- Carries the folding hinge of a large binocular, and holds a mounting bar at its front end.
- Datum: front face of the first hinge eye.
- Front eyes: bore 12.5, from 0 to 10.5 mm. Rear eyes: bore 10.5, from 48.5 to 59 mm.
- A loose aluminium tube, bore 10.6 with a 0.2 mm chamfer, fills 11 to 48 mm. It must not turn on the axle; it has an M4 set screw at 27 mm. A 0.46 mm brass washer lies between it and the rear eyes.
- Behind the rear eyes: 4.4 mm of washer and disc springs, an M10 x 1 nut 5 mm thick, then a cap on the same thread.
- A 2.5 mm pin, 10 mm off the axis, stands 3.2 mm forward of the datum and must stop the axle turning.
- Bar: spigot 13.97 x 14 mm, with two opposite conical dimples 3.7 mm behind its shoulder. A cover screws over the joint, M24 x 1.
- Loads: 1,520 N spring force, 3 N m, 80 N along the bar. Dew. 3,000 a year.

Everything sits on one line, so the axle is one turned piece with a little milling and drilling. Stainless 303 cuts freely and needs no coating on its running faces.

The journals are 12.45 and 10.45 mm, 0.05 mm under their bores. The step between them carries the tube. After chamfers it bears on about 15 mm², so 1,520 N gives 100 MPa, which hard aluminium stands. The thread's core, about 60 mm², sees 25 MPa. A milled flat under the tube's set screw keys the tube.

The head has a 14 mm socket, 14.5 mm deep. Its two M4 cone screws sit 4 mm from the face, 0.3 mm beyond the bar's dimples, so tightening them draws the bar's shoulder home. Adhesive fills the fit.

A 2.55 mm slot, open at the rim, takes the pin, which carries at most 3/0.010 = 300 N. The slot's floor leaves 1.45 mm of steel over the socket.

CAD program (OpenSCAD, mm):

```openscad
// Axle. z runs toward the nut; z = 0 is the rear face of the head, 0.46 mm ahead of the brief's datum.

$fn = 96;

RUN = 0.05; // play of the pivots, off the shaft
SHIELD_L = 49.5;
CUFF_L = 15;
BARREL_X = SHIELD_L + CUFF_L;
BARREL_L = 154.5;
HOUSING_X = BARREL_X + BARREL_L;
ARMS_Z = [58, 106.5];
ARM_T = 11.5;
SPOT = 0.5;
FRONT_EYE_BORE = 12.5;
REAR_EYE_BORE = 10.5;
PIN_D = 2.5;
PIN_R = FRONT_EYE_BORE / 2 + 1.5 * PIN_D; // the wall to the bore is as thick as the pin
WASHER_T = 0.46;
SPRING_SEAT = [20, 10.5, 2];
SPRING_FITTED = 1.21;
SPACER_TUBE_L = 37;
AXLE_STEP = 11.5;
KEY_Z = 16;
FLAT_R = 4.3;
FLAT_W = 6.35;
// for the pin, open to the rim of the head
SLOT_W = PIN_D + RUN;
SLOT_L = 3;
SLOT_FLOOR = PIN_R - PIN_D / 2 - 0.3;
AXLE_X = HOUSING_X + ARMS_Z[1] + SPOT - WASHER_T - SPACER_TUBE_L - AXLE_STEP;
HINGE_L = HOUSING_X + ARMS_Z[1] + ARM_T - SPOT - AXLE_X;
NUT_T = 5;
NUT_Z = HINGE_L + SPRING_SEAT[2] + 2 * SPRING_FITTED;
SOCKET_D = 22.5;
SOCKET_L = 17;
SOCKET_BORE = 14;
SOCKET_DEPTH = 14.5;
AXLE_FACE_D = 22;
SOCKET_THREAD_D = 24;
SOCKET_THREAD_START = -10;
SOCKET_THREAD_END = -4.5;
AXLE_THREAD_D = 10;
AXLE_THREAD_END = NUT_Z + NUT_T + 5.3;
LOCK_D = 4;
LOCK_Z = 4;
THREAD_CHAMFER = 0.7;
RIM_CHAMFER = 0.3;

// Revolves a half section about z; its corners are [diameter, z].
module turned(corners) {
    rotate_extrude()
        polygon([for (c = corners) [c[0] / 2, c[1]]]);
}

// Its head is the socket for the bar, and a pin ties it to the first hinge eye
lead_in = (SOCKET_THREAD_D - SOCKET_D) / 2;
front_d = FRONT_EYE_BORE - RUN;
rear_d = REAR_EYE_BORE - RUN;

module axle() {
    turned([
        // socket bore
        [0, SOCKET_DEPTH - SOCKET_L],
        [SOCKET_BORE, SOCKET_DEPTH - SOCKET_L],
        [SOCKET_BORE, RIM_CHAMFER - SOCKET_L],
        [SOCKET_BORE + 2 * RIM_CHAMFER, -SOCKET_L],
        // head
        [SOCKET_D, -SOCKET_L],
        [SOCKET_D, SOCKET_THREAD_START],
        [SOCKET_THREAD_D, SOCKET_THREAD_START + lead_in],
        [SOCKET_THREAD_D, SOCKET_THREAD_END - THREAD_CHAMFER],
        [SOCKET_THREAD_D - 2 * THREAD_CHAMFER, SOCKET_THREAD_END],
        [AXLE_FACE_D, SOCKET_THREAD_END],
        [AXLE_FACE_D, 0],
        // pivots
        [front_d, 0],
        [front_d, AXLE_STEP - RIM_CHAMFER],
        [front_d - 2 * RIM_CHAMFER, AXLE_STEP],
        [rear_d, AXLE_STEP],
        [rear_d, HINGE_L - 0.5],
        // thread for the nut
        [AXLE_THREAD_D, HINGE_L],
        [AXLE_THREAD_D, AXLE_THREAD_END - THREAD_CHAMFER],
        [AXLE_THREAD_D - 2 * THREAD_CHAMFER, AXLE_THREAD_END],
        [0, AXLE_THREAD_END],
    ]);
}

// Holes for the lock screws, on both sides of the socket
module lock_holes() {
    translate([0, 0, LOCK_Z - SOCKET_L])
        rotate([90, 0, 0])
            cylinder(d = LOCK_D, h = 2 * SOCKET_D, center = true);
}

module pin_slot() {
    hull()
        for (z = [-SLOT_L, SLOT_L])
            translate([SLOT_FLOOR, 0, z])
                rotate([0, 90, 0])
                    cylinder(d = SLOT_W, h = SOCKET_D / 2);
}

module flat() {
    translate([FLAT_R, -REAR_EYE_BORE / 2, AXLE_STEP + KEY_Z - FLAT_W / 2])
        cube([REAR_EYE_BORE, REAR_EYE_BORE, FLAT_W]);
}

difference() {
    axle();
    lock_holes();
    pin_slot();
    flat();
}
```
